- Front end of a servo motor: bolts it to the machine, holds the drive-end bearing, seals to IP65. 5,000 a year.
- Datum: mounting face; minus is into the motor. Angles from horizontal.
- Machine: 110 H7 register, 5 deep; four M8 on a 145 circle at 45°, with 16 mm washers, screwed from behind; pad 130 square.
- Bearing 30 x 72 x 19 from -20 to -39. A plate on three M4 screws (84 circle, at 90°, 210°, 330°) clamps its outer ring, which must stand 0.2 proud.
- Seal 28 x 38 x 7, front at -8.5. A circlip 38.3 across turns behind it, from -18.5.
- Body tube: face at -26, bore 122.4 x 7 deep, O-ring 120 x 1.5, four M5 threads on a 134 circle at 32° and every 90°, 3 mm dowel at radius 64, 76.5°, standing out 4.
- Loads: 1,910 N radial at the bearing, 185 N thrust outward from the bearing preload, 42 N m. A 300 N push inward on the shaft overcomes the preload (160 N when hot) and puts up to 140 N on the plate and its screws.

The part joins four round fits to a square flange, with many pockets and holes. At 5,000 a year that suits die casting in A380, with machining only where something fits, seals or is screwed down.

The bearing seat is 72.02 across and ends at -38.8, which leaves the ring 0.2 proud for its clamp. Pressure on the seat is low: 1,910 N over 72 x 19 mm is 1.4 MPa. Eight ribs in the front dish and six inside tie the bearing hub to the rim, so the walls stay thin and even. Local reliefs thin the metal at the three M4 bosses.

The flange is 11 thick. Pockets behind its corners bring the washers down to spot-faces at -6.

The spigot is 122.36 across with a groove to 120, which squeezes the 1.5 cord by 0.3. Pilot and bearing seat are turned from opposite sides, so the second chucking must locate on the first.

CAD program (build123d, mm):

```python
"""Front shield."""

from math import cos, radians, sin, tan
from build123d import *

FRAME = 130
FLANGE_T, FLANGE_R = 11, 12
NOTCH, NOTCH_R, EDGE_R = 23, 12, 1.2  # corner reliefs that give a key room at the mounting bolts
SHIELD_L = 26
HOUSING_Z = -SHIELD_L
PILOT_D, PILOT_H = 110, 3.5  # 130 servo flange: pilot 110 h7, four M8 bolts on PCD 145
MOUNT_PCD, MOUNT_D = 145, 9
TIE_PCD, TIE_ANGLE = 134, 32  # M5 screws, in one lobe at each corner
LOBE_ANGLE = 90 - TIE_ANGLE  # the other lobe
DOWEL_D = 3
DOWEL_R = 64
DOWEL_ANGLE = 76.5
DOWEL_PLAY = 0.03
DOWEL_HOLE = 5
REGISTER_D = 122.4
SPIGOT_D, SPIGOT_L, SPIGOT_BORE = REGISTER_D - 0.04, 6, 117
ORING_D = 120
ORING_GROOVE = 2
ORING_AT = 3
LEAD = 0.5  # lead-in chamfers
STOCK, WALL, RIB = 0.5, 4, 3
DRAFT_OUT, DRAFT_IN = 1, 3
DISH_D, RIB_Z, POCKET_Z, FRONT_RIBS = 104, -2.5, -11, 8
HUB_D, HUB_Z, RECESS_D, RECESS_Z = 75, -1.3, 64, -8.5
FRONT_SINK_D, FRONT_SINK = 10.5, 5.5
INNER_HUB_D, INNER_RIBS, WEB_Z = 79, 6, -14
LOBE_CORE_D, SIDE_CORE, SIDE_CORE_R, SIDE_CORE_ANGLE = 8.5, (11, 4.4), 64.6, 21  # cores that thin the lobes
RIM_CORE_W, RIM_CORE_Z = 4.8, -3
BOLT_SEAT_Z, BOLT_SEAT_D, SEAT_RIM = -6, 16.5, 2.5  # pockets behind the flange, spot-faced for ISO 7089 M8 washers
BOSS_D = 8.6
SEAL = (28, 38, 7)  # DIN 3760
FRONT_BEARING, FRONT_BEARING_Z = (30, 72, 19), -20
SEAL_Z = RECESS_Z - SEAL[2]
KEEPER_Z = FRONT_BEARING_Z - FRONT_BEARING[2]
KEEPER_NIP = 0.2  # the outer ring, up to 0.12 under its width, stands proud of its seat, so that the keeper clamps it
SEAT_MOUTH_Z = KEEPER_Z + KEEPER_NIP
SEAT_PLAY = 0.02
KEEPER_BORE = 64
KEEPER_PCD = 84
KEEPER_THREAD, KEEPER_DRILL, KEEPER_ANGLES = 9, 12, (90, 210, 330)
BOSS_RELIEF_D, BOSS_RELIEF_R = 10, 30
TAP_DRILL = {3: 2.5, 4: 3.3, 5: 4.2, 8: 6.8}


def polar(r, angle):
    return r * cos(radians(angle)), r * sin(radians(angle))


TIES = [polar(TIE_PCD / 2, TIE_ANGLE + 90 * k) for k in range(4)]
LOBES = [polar(TIE_PCD / 2, LOBE_ANGLE + 90 * k) for k in range(4)]
MOUNTS = [polar(MOUNT_PCD / 2, 45 + 90 * k) for k in range(4)]
KEEPER_HOLES = [polar(KEEPER_PCD / 2, a) for a in KEEPER_ANGLES]
DOWEL = polar(DOWEL_R, DOWEL_ANGLE)


def half_section(*points):
    """The section (radius, z) of a round feature."""
    with BuildSketch(Plane.XZ) as s:
        Polygon(*points, align=None)
    return s.sketch


def disc(d, spots):
    with BuildSketch() as s:
        with Locations(*spots):
            Circle(d / 2)
    return s.sketch


def drafted(sketch, z0, z1, angle, radius=0):
    """Bosses or cores that narrow from the sketch at z0 to z1, where their edge is rounded."""
    root, bodies = Plane((0, 0, z0), z_dir=(0, 0, z1 - z0)), []
    for face in sketch.faces():
        with BuildPart() as p:
            extrude(Pos(0, 0, z0) * face, abs(z1 - z0), dir=root.z_dir)
            draft(p.faces().filter_by(Plane.XY, reverse=True), root, angle)
            if radius:
                fillet(p.edges().group_by(Axis(root.origin, root.z_dir))[-1], radius)
        bodies.append(p.part)
    return bodies


def rearward(spots, z):
    return [Pos(x, y, z) * Rot(180, 0, 0) for x, y in spots]


def drilled(d, depth):
    """A blind hole down from z = 0, with the drill's point."""
    with BuildPart() as p:
        revolve(half_section((0, 0), (d / 2, 0), (d / 2, -depth), (0, -depth - d / 2 * tan(radians(20)))), Axis.Z)
    return p.part


def tapped(d, thread, depth):
    with BuildPart() as p:
        add(drilled(TAP_DRILL[d], depth))
        extrude(disc(d, [(0, 0)]), -thread)
    return p.part


def reamed(d, depth):
    with BuildPart() as p:
        add(drilled(round(d) - 0.1, depth + 0.5))
        extrude(disc(d, [(0, 0)]), -depth)
    return p.part


def frame_outline():
    with BuildSketch() as s:
        Rectangle(FRAME, FRAME)
        with GridLocations(FRAME, FRAME, 2, 2):
            RectangleRounded(2 * NOTCH, 2 * NOTCH, NOTCH_R, mode=Mode.SUBTRACT)
        fillet([v for v in s.vertices() if max(abs(v.X), abs(v.Y)) > FRAME / 2 - 0.1], EDGE_R)
    return s.sketch


def side_cores():
    """Slots that thin the wall on the way into each lobe."""
    with BuildSketch() as s:
        for side in (1, -1):
            with PolarLocations(SIDE_CORE_R, 4, side * SIDE_CORE_ANGLE):
                SlotOverall(*SIDE_CORE, rotation=90 - 7 * side)
    return s.sketch


def cast_spigot(z, way):
    r = SPIGOT_D / 2 + STOCK
    return half_section((SPIGOT_BORE / 2, z), (r + 0.2, z), (r - 0.1, z + way * SPIGOT_L), (SPIGOT_BORE / 2 + 0.3, z + way * SPIGOT_L))


def joint_cut(z, way):
    """What the lathe takes from a joint face at z, and from the spigot that points along way."""
    r, near, far = SPIGOT_D / 2, ORING_AT - ORING_GROOVE / 2, ORING_AT + ORING_GROOVE / 2
    points = [(FRAME, 0), (r, 0), (r, near), (ORING_D / 2, near), (ORING_D / 2, far), (r, far),
              (r, SPIGOT_L - LEAD), (r - LEAD, SPIGOT_L), (FRAME, SPIGOT_L)]
    return half_section(*[(a, z + way * b) for a, b in points])


def front_shield_casting():
    with BuildSketch() as flange:
        RectangleRounded(FRAME, FRAME, FLANGE_R)
    with BuildSketch() as front_pockets:
        Circle(DISH_D / 2 - 0.4)
        Circle(HUB_D / 2, mode=Mode.SUBTRACT)
        with PolarLocations(HUB_D / 2, FRONT_RIBS):
            Rectangle(HUB_D / 2, RIB, mode=Mode.SUBTRACT)
        fillet(front_pockets.vertices(), 2)
    with BuildSketch() as hub:
        Circle(INNER_HUB_D / 2)
        with PolarLocations(KEEPER_PCD / 2, 3, 90):
            Circle(BOSS_D / 2)
        fillet([v for v in hub.vertices() if Vector(v).length < KEEPER_PCD / 2 and abs(v.Y) > 1], 1.6)
    with BuildSketch() as inner_pockets:
        Circle(SPIGOT_BORE / 2 - 1.5)
        Circle(INNER_HUB_D / 2 + 0.2, mode=Mode.SUBTRACT)
        with PolarLocations(KEEPER_PCD / 2, INNER_RIBS, 90):
            Rectangle(40, RIB + 0.4, mode=Mode.SUBTRACT)
        with PolarLocations(KEEPER_PCD / 2, 3, 90):
            Circle(BOSS_D / 2 + 0.2, mode=Mode.SUBTRACT)
        fillet(inner_pockets.vertices(), 1.8)
    with BuildSketch() as rim_cores:
        with PolarLocations(0, INNER_RIBS):
            SlotArc(Edge.make_circle(SPIGOT_BORE / 2 - 0.1 - RIM_CORE_W / 2, start_angle=-26.2, end_angle=26.2), RIM_CORE_W)
    with BuildSketch() as bolt_seats:
        with GridLocations(FRAME, FRAME, 2, 2):
            RectangleRounded(2 * NOTCH, 2 * NOTCH, NOTCH_R)
        RectangleRounded(FRAME - 2 * SEAT_RIM, FRAME - 2 * SEAT_RIM, FLANGE_R - SEAT_RIM, mode=Mode.INTERSECT)
        fillet([v for v in bolt_seats.vertices() if abs(abs(v.X) - abs(v.Y)) > NOTCH - SEAT_RIM - 1], 3)
    joint, hub_end = HOUSING_Z - STOCK, SEAT_MOUTH_Z - STOCK
    seal, seat = SEAL[1] / 2, FRONT_BEARING[1] / 2
    with BuildPart() as p:
        add(drafted(flange.sketch, STOCK, -FLANGE_T, DRAFT_OUT))
        add(drafted(frame_outline(), STOCK, joint, DRAFT_OUT))
        add(drafted(disc(PILOT_D + 2 * STOCK, [(0, 0)]), STOCK, PILOT_H, DRAFT_IN))
        revolve(cast_spigot(HOUSING_Z, -1), Axis.Z)
        add(drafted(hub.sketch, joint, hub_end, 1.5))
        # Dish, hub, seal seat, room for the circlip and bearing seat
        revolve(half_section(
            (0, PILOT_H), (DISH_D / 2, PILOT_H), (DISH_D / 2 - 0.4, RIB_Z), (HUB_D / 2, RIB_Z), (HUB_D / 2 - 0.3, HUB_Z),
            (RECESS_D / 2 - 0.3, HUB_Z), (RECESS_D / 2 - 0.7, RECESS_Z + STOCK), (seal - 0.3, RECESS_Z + STOCK),
            (seal - 0.7, SEAL_Z + STOCK), (seal - 2.3, SEAL_Z + STOCK), (seal - 2.5, SEAL_Z - 2), (seal + 3.5, SEAL_Z - 2),
            (seal + 4, RECESS_Z - WALL), (KEEPER_BORE / 2 - 0.5, RECESS_Z - WALL), (KEEPER_BORE / 2, FRONT_BEARING_Z - STOCK),
            (seat - 0.9, FRONT_BEARING_Z - STOCK), (seat - 0.25, hub_end), (0, hub_end)), Axis.Z, mode=Mode.SUBTRACT)
        add(drafted(front_pockets.sketch, RIB_Z, POCKET_Z, DRAFT_IN, 1.2), mode=Mode.SUBTRACT)
        add(drafted(inner_pockets.sketch, joint, WEB_Z, 2.4, 0.8), mode=Mode.SUBTRACT)
        add(drafted(rim_cores.sketch, joint, RIM_CORE_Z, 1.2, 0.8), mode=Mode.SUBTRACT)
        add(drafted(bolt_seats.sketch, -FLANGE_T, BOLT_SEAT_Z - STOCK, 5, 0.5), mode=Mode.SUBTRACT)
        # Reliefs in the bearing's shoulder thin the wall at the keeper's bosses
        reliefs = disc(BOSS_RELIEF_D, [polar(BOSS_RELIEF_R, a) for a in KEEPER_ANGLES])
        add(drafted(reliefs, FRONT_BEARING_Z - STOCK, RECESS_Z - WALL - STOCK, DRAFT_IN, 1), mode=Mode.SUBTRACT)
        # Cored holes
        add(drafted(disc(LOBE_CORE_D, LOBES), joint, 1 - WALL, 2, 1.5), mode=Mode.SUBTRACT)
        add(drafted(side_cores(), joint, -7, 1.8, 1), mode=Mode.SUBTRACT)
        add(drafted(disc(MOUNT_D - 0.5, MOUNTS), BOLT_SEAT_Z - STOCK, STOCK, 2), mode=Mode.SUBTRACT)
        add(drafted(disc(FRONT_SINK_D - 0.6, TIES), STOCK, STOCK - FRONT_SINK, 4), mode=Mode.SUBTRACT)
        add(drafted(disc(LOBE_CORE_D, TIES), joint, STOCK - FRONT_SINK, 3.9), mode=Mode.SUBTRACT)
    return p.part


pilot, recess, seal, seat = PILOT_D / 2 - 0.01, RECESS_D / 2, SEAL[1] / 2, (FRONT_BEARING[1] + SEAT_PLAY) / 2
with BuildPart() as p:
    add(front_shield_casting())
    revolve(joint_cut(HOUSING_Z, -1), Axis.Z, mode=Mode.SUBTRACT)
    # Bearing seat and keeper face
    revolve(half_section((0, FRONT_BEARING_Z), (seat, FRONT_BEARING_Z), (seat, SEAT_MOUTH_Z + LEAD), (seat + LEAD, SEAT_MOUTH_Z),
                         (50, SEAT_MOUTH_Z), (50, KEEPER_Z - 1), (0, KEEPER_Z - 1)), Axis.Z, mode=Mode.SUBTRACT)
    # Mounting face and pilot
    revolve(half_section((FRAME, 0), (pilot, 0), (pilot, PILOT_H - LEAD), (pilot - LEAD, PILOT_H), (FRAME, PILOT_H)),
            Axis.Z, mode=Mode.SUBTRACT)
    # Recess and seal seat
    revolve(half_section((0, HUB_Z), (recess + LEAD, HUB_Z), (recess, HUB_Z - LEAD), (recess, RECESS_Z), (seal + LEAD, RECESS_Z),
                         (seal, RECESS_Z - 1), (seal, SEAL_Z), (0, SEAL_Z)), Axis.Z, mode=Mode.SUBTRACT)
    with Locations(*MOUNTS):
        Hole(MOUNT_D / 2, FLANGE_T)
    extrude(Pos(0, 0, BOLT_SEAT_Z) * disc(BOLT_SEAT_D, MOUNTS), -FLANGE_T, mode=Mode.SUBTRACT)
    with Locations(*TIES):
        Hole(FRONT_SINK_D / 2, FRONT_SINK)
    with Locations(*rearward(KEEPER_HOLES, SEAT_MOUTH_Z)):
        add(tapped(4, KEEPER_THREAD, KEEPER_DRILL), mode=Mode.SUBTRACT)
    with Locations(*rearward([DOWEL], HOUSING_Z)):
        add(reamed(DOWEL_D + DOWEL_PLAY, DOWEL_HOLE), mode=Mode.SUBTRACT)

result = p.part
```
